Each of the twelve teeth in a motor's stator carries a coil of 50 turns of 0.63 mm wire, and this part insulates the coil from the iron and holds its two ends. From the motor's axis and the middle of the core's length, the tooth is 6 mm wide and 42 mm long, with up to 0.6 mm more for an extra sheet and its pegs, and is free from radius 22.1 to 33 mm; the next tooth stands 30° away. The coil's ends go to two 1.2 mm pins at radius 33.6 mm, 2.5 mm either side of the tooth's middle, which rise into a circuit board lying 28.5 mm up, and a close iron ring with flats at 33 mm later slides over all twelve from the opposite end. The winding runs hot on a 200 V drive, and 360,000 parts are needed a year.

At 360,000 a year this is a moulding. PBT-GF30 V0 insulates, resists flame and stays stiff under the winding's pull.

The barrel is 8 x 46 mm outside, with side walls of at least 0.8 mm. Its window is 43 mm long at the narrow end, 1 mm over the stack, and tapers 0.5° so that a slide can draw toward the axis.

Two 1 mm cheeks leave 8.7 mm between them for the wire. The outer one is 16.5 mm wide, which keeps about 0.6 mm to its neighbour. Its lower end stands out past the iron and is bevelled, so the ring rides onto it instead of catching.

A post 8.4 mm wide holds the pins, moulded in 3 mm deep. A narrow rest on top of it, between the pins, reaches 28.5 mm and carries the board, so the solder joints don't have to.

The part in build123d (millimetres):

```python
"""Bobbin."""

from functools import cache
from math import radians, tan
from build123d import *

teeth, sheets, sheet_t = 12, 120, 0.35  # the die stacks to height, within one sheet
stack_l = sheets * sheet_t
tooth_w = 6
shoe_r = 22.1
yoke_r = 33
half_pitch = 180 / teeth
bobbin_wall, bobbin_play, bobbin_draft, bobbin_end, bobbin_corner = 0.8, 0.1, 0.6, 2, 1.6
stack_play, cheek_t, cheek_lead = 1.2, 1, (0.3, 1.5)
bobbin_in, bobbin_out = shoe_r + bobbin_play, yoke_r - bobbin_play
barrel_w, barrel_l = tooth_w + 4 * bobbin_play + 2 * bobbin_wall, stack_l + 2 * bobbin_end
inner_cheek_l, outer_cheek_l, rest_w, rest_top = 51, 52, 2, 28.5
post_w, post_t, post_h = 8.4, 3, 4
pin_r = 33.6
pin_y = 2.5
pin_d = 1.2
pin_depth = 3
coil_gap = 0.3
HANGING = (Align.CENTER, Align.CENTER, Align.MAX)


def lean(height, angle):
    return height * tan(radians(angle))


def room_at(r):
    """Half the width that a coil may fill at that radius."""
    return lean(r, half_pitch) - coil_gap


coil_out = bobbin_out - cheek_t
post_top = outer_cheek_l / 2
cheek_end = -post_top - cheek_lead[1]


def bobbin_window():
    """At its narrow end it is 1 mm longer than the stack: room for the interlocks and for one sheet more."""
    with BuildPart() as window:
        with BuildSketch(Plane.YZ.offset(bobbin_in - 0.5)):
            Rectangle(tooth_w + 4 * bobbin_play, stack_l + stack_play)
        extrude(amount=bobbin_out - bobbin_in + 1, taper=0.5)
    return window.part


@cache
def make_bobbin():
    """It lies along x, as on the first tooth, with its pins toward +z."""
    with BuildPart() as bobbin:
        with BuildSketch(Plane.YZ.offset(bobbin_in + cheek_t / 2)):
            RectangleRounded(barrel_w, barrel_l, bobbin_corner)
        extrude(amount=bobbin_out - bobbin_in - cheek_t)
        # The outer cheek stands before the stack, and its bevel leads the yoke onto the teeth
        with BuildSketch(Plane.XZ):
            Polygon((coil_out, cheek_end), (bobbin_out - cheek_lead[0], cheek_end), (bobbin_out, -post_top), (bobbin_out, post_top), (coil_out, post_top), align=None)
        extrude(amount=room_at(coil_out), both=True, taper=bobbin_draft)
        # The inner cheek, the post for the pins and the rest for the board, all drafted from the middle plane
        for x, width, low, high, half in ((bobbin_in, cheek_t, -inner_cheek_l / 2, inner_cheek_l / 2, room_at(bobbin_in)),
                                          (coil_out, post_t, post_top - post_h, post_top, post_w / 2),
                                          (coil_out, 2 * cheek_t, post_top - 1, rest_top, rest_w / 2)):
            with BuildSketch(Plane.XZ):
                with Locations((x, low)):
                    Rectangle(width, high - low, align=Align.MIN)
            extrude(amount=half, both=True, taper=bobbin_draft)
        add(bobbin_window(), mode=Mode.SUBTRACT)
        with Locations((pin_r, pin_y, post_top), (pin_r, -pin_y, post_top)):
            Cylinder(pin_d / 2, pin_depth, align=HANGING, mode=Mode.SUBTRACT)
    return bobbin.part


result = make_bobbin()
```
